Two of these plates carry the pivot of each retracting leg on a drone, one on either side. 2000 a year.

Coordinates are x outboard from the hub axis and z above the floor. The plate fills a 2 mm gap between a hood's side and the end of a stop rod. The hood's M3 screws are at (114, 353) and (132, 351), and its 12 mm ring hole is at (97, 353). The stop rod takes an M3 screw at (133.5, 333.3). The leg's plastic bush presses into the plate at (86, 313.7) on an 8 mm spigot. A 12 mm rail passes through at (77, 355) without touching. The hub plate's underside is at z = 366. From x = 108 outboard the hood's 2 mm top lies against it, and the bend into the hood's side starts at z = 362.

Below, a tray lies between z = 292 and 294. Its slot, 8.3 long and centred on x = 81, must hold the plate against x movement; about 75 N a leg goes that way. Standing loaded, the bush pushes 66 N inboard and 65 N down.

The gap fixes the thickness at 2 mm, and all the loads lie in the plane of the plate. A flat laser-cut profile in 6061-T6 aluminium is enough, with the bush seat reamed afterwards because it takes a press fit.

The bush load adds up to about 92 N. On an 8 mm seat in 2 mm of plate that is 92 / 16 = 6 MPa. About 5 mm of metal stays round the seat on its inboard and lower sides.

A tenon 8 mm wide grows out of the lower edge and stands in the tray's slot with 0.15 mm of play at each end. Its tip reaches z = 290, through the tray, and is bevelled by 1 mm to find the slot. The upper edge stops at z = 364.5, clear of the hub plate. Outboard of x = 105 it drops to z = 361, 1 mm below the hood's bend. The rail's hole is 13 mm, so the rail passes with 0.5 mm all round. The edge runs close to the stop rod's screw, so a round lobe of 4.2 mm radius is added there. The 3.4 mm hole at (121, 339) takes no screw and can be left out.

The part in build123d (millimetres):

```python
"""Pivot plate, drawn flat: y is the height above the floor, z the thickness."""

import math
from build123d import *

M3_CLEAR = 3.4
LEG_L = 339
LEG_LEAN = 27.5
LEG_X = 86
BUFFER_D = 26
LINK_ON_LEG = (-9, -41)
BUSH_SEAT = 8
STRUT_ANGLE = 53
STOP_AT = 70
LINK_W = 8
ROD_D = 6
HOOD_T = 2
HOOD_EYE = (97, 353)
HOOD_EYE_HOLE = 12
CHEEK_SCREWS, PIVOT_PLATE_HOLE = [(114, 353), (132, 351)], (121, 339)
PIVOT_PLATE = [(67, 364.5), (67, 345), (77, 335), (77, 304.5), (93, 304.5), (120, 314), (139, 343), (139, 361), (105, 361), (98, 364.5)]
TENON_X = 81
TENON_W = 8
RAIL_D = 12
UPPER_RAIL = (77, 355)
TRAY_Z = 292
CUT = Mode.SUBTRACT


def polar(radius, angle):
    return radius * math.cos(math.radians(angle)), radius * math.sin(math.radians(angle))


LEG_Z = BUFFER_D / 2 + polar(LEG_L, LEG_LEAN)[0]
LEG = Pos(LEG_X, 0, LEG_Z) * Rot(0, -LEG_LEAN, 0)
STRUT = Pos((LEG * Pos(LINK_ON_LEG[0], 0, LINK_ON_LEG[1])).position) * Rot(0, -STRUT_ANGLE, 0)
STOP = (STRUT * Pos(STOP_AT, 0, (LINK_W + ROD_D) / 2)).position


def rounded(points, radius):
    with BuildSketch() as outline:
        with BuildLine():
            FilletPolyline(*points, radius=radius, close=True)
        make_face()
    return outline.sketch


outline, half = rounded(PIVOT_PLATE, 4), TENON_W / 2
with BuildPart() as plate:
    with BuildSketch():
        add(outline)
        with Locations((TENON_X, TRAY_Z)):
            Polygon((-half, 18), (-half, 0), (1 - half, -2), (half - 1, -2), (half, 0), (half, 4), (half + 10, 18), align=None)
        with Locations((STOP.X, STOP.Z)):
            Circle(4.2)
        for place, diameter in ((UPPER_RAIL, RAIL_D + 1), (HOOD_EYE, HOOD_EYE_HOLE), ((LEG_X, LEG_Z), BUSH_SEAT)):
            with Locations(place):
                Circle(diameter / 2, mode=CUT)
        with Locations(*CHEEK_SCREWS, PIVOT_PLATE_HOLE, (STOP.X, STOP.Z)):
            Circle(M3_CLEAR / 2, mode=CUT)
    extrude(amount=HOOD_T, dir=(0, 0, 1))

result = plate.part
```
